- Upper front door of a charging cabinet. It carries a polycarbonate fascia and, behind that, a screen unit.
- Datum: centreline and ground, seen from the front. The door's face lies 25 mm ahead of the steel front frame.
- In that plane the fascia is hollow from 821.1 to 2082.9 mm: 719.8 mm wide above 1330 mm, 576.8 mm below 970 mm, with a curved waist between. It grows 65e-6 per K.
- Hinges, 80 mm long: pins 359 mm right, 8 mm ahead of the frame, at 1400, 1700 and 2000 mm. Their screws, 13 mm nearer the centre and 25 mm above and below, are driven from the front. Swing 100°.
- Foam seal on the back: 506 x 1166 mm inside, 12 mm wide, centred at 1452 mm.
- Screen unit on the face: 540 x 506 mm, centred at 1385 mm, fitted and wired from behind.
- Lock pins: 276 mm left, at 952, 1452 and 1952 mm.
- -25 to 45 °C; 800 a year.

The door must fill the fascia's hollow without touching it in frost. From 20 to -25 °C, polycarbonate shrinks more than steel by 631 × 53e-6 × 45 = 1.5 mm at each end, and by 0.9 mm at each side. I make the door 1257 mm high, 716 mm wide above and 573 mm below. That leaves 2.4 mm at the ends and 1.9 mm at the sides, and the rounded bends add a little. At the sides the bends make it 2.1 mm, and frost leaves 1.2 mm of that for powder coat, folding and the placing of the fascia. A door 2 mm wider would keep only 0.2 mm in frost, which these can use up.

It is 2 mm steel DC01, laser cut, folded and powder coated. The straight edges have folds 18 mm deep for stiffness. The waist stays flat, because a press brake can't fold a curved edge; the fascia hides it.

A window of 492 x 450 mm gives access to the screen unit. It ends 7 mm inside the seal at each side, so the seal keeps an unbroken seat.

Notches 82 mm high clear the hinges. Beside them, six slots 12 mm high let a driver reach the hinge screws with the door shut, until the fascia covers them.

CAD program (CadQuery, mm):

```python
"""Screen door. x runs forward from the cabinet's back, with the front frame at FRONT_X; y runs to the right, z up from the ground."""

from math import radians, tan
import cadquery as cq

T = 2  # sheet of body and doors; all bends have an inside radius of one thickness
HALF = 400
SEAM_X = 360  # below the waist, the cabinet's sides slant inward from here
RETURN = 25
CHEEK_X = 480
SLANT = 25
SLOPE = tan(radians(SLANT))
FRONT_X = 494
WAIST = (CHEEK_X - SEAM_X) / (1 / SLOPE - SLOPE)  # the front narrows by this on each side
WAIST_Z, WAIST_H, WAIST_ANGLE, WAIST_R = 1150, 360, 15, 330
WAIST_LOW, WAIST_TOP = WAIST_Z - WAIST_H / 2, WAIST_Z + WAIST_H / 2
LOW_HALF = HALF - WAIST
DOOR_DEPTH = 20
HINGE_L = 80
HINGE_D = 10
HINGE_SCREWS = [(13, -25), (13, 25)]
FASCIA_LOW = 817
FASCIA_TOP = 2087
FASCIA_IN = 36
FASCIA_T = 3
FASCIA_SIDE_PLAY, FASCIA_END_PLAY = 3, 3.5  # round the screen door, for the draft, for shrinking in frost and for tolerances
SCREEN_HINGE_Y, SCREEN_HINGES = HALF - FASCIA_IN - HINGE_D / 2, (1400, 1700, 2000)
CARRIER_Z = 1385
CARRIER_H = 470


def waist_line(inset=0):
    """The two corners (y, z) of the front's edge, lower first; WAIST_R rounds them."""
    rise = WAIST / 2 / tan(radians(WAIST_ANGLE))
    return [(LOW_HALF - inset, WAIST_Z - rise), (HALF - inset, WAIST_Z + rise)]


def goblet(inset, low, top):
    """The front's outline (y, z), inset from its edges."""
    points = [(LOW_HALF - inset, low), *waist_line(inset), (HALF - inset, top)]
    return points + [(-y, z) for y, z in reversed(points)]


inset = FASCIA_IN + FASCIA_T + FASCIA_SIDE_PLAY
low, top, face = FASCIA_LOW + FASCIA_T + FASCIA_END_PLAY, FASCIA_TOP - FASCIA_T - FASCIA_END_PLAY, FRONT_X + RETURN
rim = face - DOOR_DEPTH + 2


def channel(half, start, end):
    """The front with both side flanges, between two heights."""
    return (
        cq.Workplane("XY", origin=(0, 0, start))
        .moveTo(rim, -half)
        .lineTo(face - 2 * T, -half)
        .tangentArcPoint((2 * T, 2 * T))
        .lineTo(face, half - 2 * T)
        .tangentArcPoint((-2 * T, 2 * T))
        .lineTo(rim, half)
        .lineTo(rim, half - T)
        .lineTo(face - 2 * T, half - T)
        .tangentArcPoint((T, -T))
        .lineTo(face - T, 2 * T - half)
        .tangentArcPoint((-T, -T))
        .lineTo(rim, T - half)
        .close()
        .extrude(end - start)
    )


def lip(half, z, way):
    """An end flange at height z, its front leg going up (way 1) or down (way -1)."""
    return (
        cq.Workplane("XZ")
        .moveTo(rim, z)
        .lineTo(face - 2 * T, z)
        .tangentArcPoint((2 * T, way * 2 * T))
        .lineTo(face, z + way * 20)
        .lineTo(face - T, z + way * 20)
        .lineTo(face - T, z + way * 2 * T)
        .tangentArcPoint((-T, -way * T))
        .lineTo(rim, z + way * T)
        .close()
        .extrude(half, both=True)
    )


panel = (
    cq.Workplane("YZ", origin=(face - T, 0, 0))
    .polyline(goblet(inset + 2.5 * T, low + 2.5 * T, top - 2.5 * T)).close()
    .extrude(T)
    .edges("|X and (not(<Z or >Z))").fillet(WAIST_R)
    .edges("|X and (<Z or >Z)").fillet(12)
)

hinge_gaps = (
    cq.Workplane("XZ", origin=(0, HALF, 0))
    .pushPoints([(face, z) for z in SCREEN_HINGES])
    .rect(2 * RETURN, HINGE_L + 2)
    .extrude(inset + 2.5 * T)
)
screw_slots = (  # for the driver
    cq.Workplane("YZ", origin=(face, 0, 0))
    .pushPoints([(SCREEN_HINGE_Y - u + 9, z + v) for z in SCREEN_HINGES for u, v in HINGE_SCREWS])
    .slot2D(30, 12)
    .extrude(-T)
)
screen_window = (
    cq.Workplane("YZ", origin=(face, 0, CARRIER_Z))
    .rect(492, CARRIER_H - 20)
    .extrude(-T)
    .edges("|X").fillet(10)
)

result = (
    panel
    .union(channel(LOW_HALF - inset, low + 25, WAIST_LOW))
    .union(channel(HALF - inset, WAIST_TOP, top - 25))
    .union(lip(LOW_HALF - inset - 25, low, 1))
    .union(lip(HALF - inset - 25, top, -1))
    .cut(hinge_gaps)
    .cut(screw_slots)
    .cut(screen_window)
)
```
